We need 800 a year of the left wall of a small wooden drawer, four per sideboard.

x is outward from the wall's inner face, y back from the drawer's face, z from mid-height. The front is 151 mm high and 18 mm thick, with its rear face at y = 25. The back is 18 mm thick, centred at y = 320, and should be let in 4 mm. The bottom's 5 mm edge reaches in 5.5 mm, with its upper face at z = -59.5. Two guide strips, 20 mm high and 13 mm thick, go on the outside at z = ±19.5, and must reach out to x = 22.

The strips slide on a fixed runner that starts at y = 25 with the drawer shut. It lies between them, with its face at x = 13. At 250 mm out, at least 90 mm must still overlap it. The cabinet's back is at y = 376.

The joint with the front takes pulls of about 60 N and the shock of slamming.

Each pull tries to draw the front off the wall, so the joint should lock by its shape as well as by glue. The wall's front end is a sliding dovetail, 8 mm long at 14 degrees, 12 mm wide at its tip and 8 mm at the neck.

The wall is mahogany with the grain along it, and 12 mm thick, which clears the runner's face by 1 mm. It runs on to y = 372, well past the drawer's back. With the drawer 250 mm out, its rear end is then at 122 mm, 97 mm behind the runner's front. A 2 mm chamfer on the outer rear edge leads it past the runner when the drawer is put back.

The strips sit in housings 3 mm deep, which place them and back up the glue. Where these cross the 4 mm housing for the back, 5 mm of wood remains. The bottom's groove is 6 mm deep and 5.2 mm high. Grooves and housings all run through, so the router needs no stopped cuts; the dovetail is cut with the wall on end.

The model, in CadQuery:

```python
"""Left drawer side. It runs on past the back, to stay on its runner; the chamfer leads it past the runner's nose.

Here x runs inward, against the brief's: the inner face is at x = 0 and the outer one at x = -12.
"""

import math

import cadquery as cq

FIT = 0.2
FRONT_T = 25
DRAWER_H = 151
POST_D = 45
RUNNER_H = 18
RUN_PLAY = 1
STRIP_H = 20
STRIP_PITCH = RUNNER_H + RUN_PLAY + STRIP_H
DRAWER_L, SIDE_T, STRIP_HOUSING, LEAD_IN = 372, 12, 3, 2
TAIL_L, TAIL_ANGLE = 8, 14  # sliding dovetails lock the sides into the front
BOTTOM_T, BOTTOM_TONGUE_T, BOTTOM_GROOVE, BOTTOM_Z = 6, 5, 6, 10 - DRAWER_H / 2
DRAWER_BACK_T = 18
BACK_HOUSING = 4
TRAVEL = 250  # two thirds out, a turn button on the back meets the rail above
BUTTON_T = 16
DRAWER_BACK_Y, DRAWER_BACK_Z = POST_D + TRAVEL + BUTTON_T + DRAWER_BACK_T / 2, BOTTOM_Z + BOTTOM_T
BOTTOM_SLOT = (DRAWER_BACK_Z - BOTTOM_TONGUE_T, DRAWER_BACK_Z + FIT)


def about(size, middle=0):
    return middle - size / 2, middle + size / 2


def block(x, y, z):
    """A box over three spans."""
    size = [b - a for a, b in (x, y, z)]
    return cq.Workplane("XY").box(*size, centered=False).translate((x[0], y[0], z[0]))


tail_inset = TAIL_L * math.tan(math.radians(TAIL_ANGLE))

wall = (
    cq.Workplane("XY")
    .polyline([
        (-SIDE_T, FRONT_T - TAIL_L),
        (0, FRONT_T - TAIL_L),
        (-tail_inset, FRONT_T),
        (0, FRONT_T),
        (0, DRAWER_L),
        (-SIDE_T + LEAD_IN, DRAWER_L),
        (-SIDE_T, DRAWER_L - LEAD_IN),
        (-SIDE_T, FRONT_T),
        (-SIDE_T + tail_inset, FRONT_T),
    ])
    .close()
    .extrude(DRAWER_H / 2, both=True)
    .cut(block((-BOTTOM_GROOVE, 0), (0, DRAWER_L), BOTTOM_SLOT))
    .cut(block((-BACK_HOUSING, 0), about(DRAWER_BACK_T + FIT, DRAWER_BACK_Y), about(DRAWER_H)))
)
for z in about(STRIP_PITCH):
    wall = wall.cut(block(about(2 * STRIP_HOUSING, -SIDE_T), (0, DRAWER_L), about(STRIP_H + FIT, z)))

result = wall
```
